The camera of a small drone sits in a barrel 18.8 mm across and 25.6 mm long that is split lengthwise through its axis; this is the rear half, 30,000 a year. Measured along the barrel from its motor end, the pitch motor's 14 mm bell lies between 0.9 and 5.2 mm and must be gripped true to the axis; it is glued into the front half. The camera's board lies between 6 and 16.8 mm and stands 3.8 mm behind the axis. At 20.3 mm a boss of the front half, for one 1.4 mm screw, ends 3.5 mm behind the axis. A cap with a spigot 16.5 mm across enters the last 2 mm. The gimbal's arm passes 11.3 mm behind the axis, and the leads along its face come as near as 9.65 mm, so nothing may stick out that far. The part should be light, since it rides on the gimbal.

A light half shell is enough, so I mould it in PC-ABS with a 1.1 mm wall. The bore of 16.6 mm takes the cap's spigot as it is.

The bell is smaller than the bore. Solid plastic round it would be heavy and would sink, so two thin ribs, 1 mm each, stand inside the wall and are bored to 14.06 mm. They leave 0.03 mm all round the bell, so it is the glue in the front half that grips it. They stand near both of its ends, and this keeps the barrel square to the motor within about 1 degree. On a 1.1 mm wall they are thick for ribs, and will leave two faint sink lines outside; ribs of 0.6 mm at the root would hardly show.

One screw closes the two halves. Its boss reaches inward to meet the front half's boss, and at 20.3 mm it clears the camera's board by about 1 mm. The head sits deep in a well, 3.1 mm wide, so the outside stays a plain cylinder and turns past the gimbal's arm with about 2 mm to spare. The leads on the arm leave it only 0.25 mm, so they must be taped down there, or the barrel will rub on them.

The part in CadQuery (millimetres):

```python
"""Camera rear, drawn where it sits in the drone: the barrel's axis runs along y at x = 24 and z = 26.6,
its motor end lies at y = -12.3, and +x points behind the axis."""

import math
import cadquery as cq

THIN = 1.1  # covers, cases and camera shells
DRAFT = 0.6  # ribs, bosses and hidden walls
SMALL_CLEAR = 1.6
SMALL_HEAD = 2.7
BARREL_X, BARREL_Z, BARREL_R = 24, 26.6, 9.4
BARREL_Y = (-12.3, 13.3)
SUPPORT_Y = (-17.9, -12.6)
GM_D = 14
GM_H = 6.5


def tan(degrees):
    return math.tan(math.radians(degrees))


def slab(y0, y1, start, end, draft):
    """A block between y0 and y1, running along x from start to end and narrowing by its draft."""
    inset = (end - start) * tan(draft)
    return (
        cq.Workplane("XY")
        .polyline([(start, y0), (end, y0 + inset), (end, y1 - inset), (start, y1)])
        .close()
        .extrude(60)
    )


def barrel_cylinder(d, y0, y1):
    """A cylinder on the barrel's axis, d across."""
    return cq.Workplane("ZX", origin=(BARREL_X, y0, BARREL_Z)).circle(d / 2).extrude(y1 - y0)


def screw_plane(x):
    return cq.Workplane("YZ", origin=(x, *CAMERA_SCREW))


PITCH_BASE = SUPPORT_Y[1] - 1
CAMERA_SCREW, CAMERA_JOINT = (8, BARREL_Z), BARREL_X + 3.5  # y and z, and where its two bosses meet

# Half of the barrel's tube, behind its axis, with a seat for the pitch motor's bell.
y0, y1 = BARREL_Y
seat = PITCH_BASE + GM_H

bore = barrel_cylinder(2 * (BARREL_R - THIN), y0 - 1, y1 + 1)
for y in (seat - 3.5, seat - 0.8):
    bore = bore.cut(slab(y - 0.5, y + 0.5, BARREL_X - 1, BARREL_X + 11, -DRAFT))
bore = bore.union(barrel_cylinder(GM_D + 0.06, y0 - 1, seat))

rear = (
    barrel_cylinder(2 * BARREL_R, y0, y1)
    .intersect(slab(y0, y1, BARREL_X, BARREL_X + 11, DRAFT))
    .cut(bore)
)

# Screw boss, with its head's recess and clearance hole
boss = (
    screw_plane(CAMERA_JOINT)
    .circle((SMALL_HEAD + 2.4) / 2)
    .extrude(BARREL_X + BARREL_R - 0.6 - CAMERA_JOINT, taper=-DRAFT)
)
head = (
    screw_plane(CAMERA_JOINT + THIN)
    .circle((SMALL_HEAD + 0.4) / 2)
    .extrude(BARREL_X + 11 - CAMERA_JOINT - THIN, taper=-DRAFT)
)
clearance = screw_plane(BARREL_X).circle(SMALL_CLEAR / 2).extrude(6)

result = rear.union(boss).cut(head).cut(clearance)
```
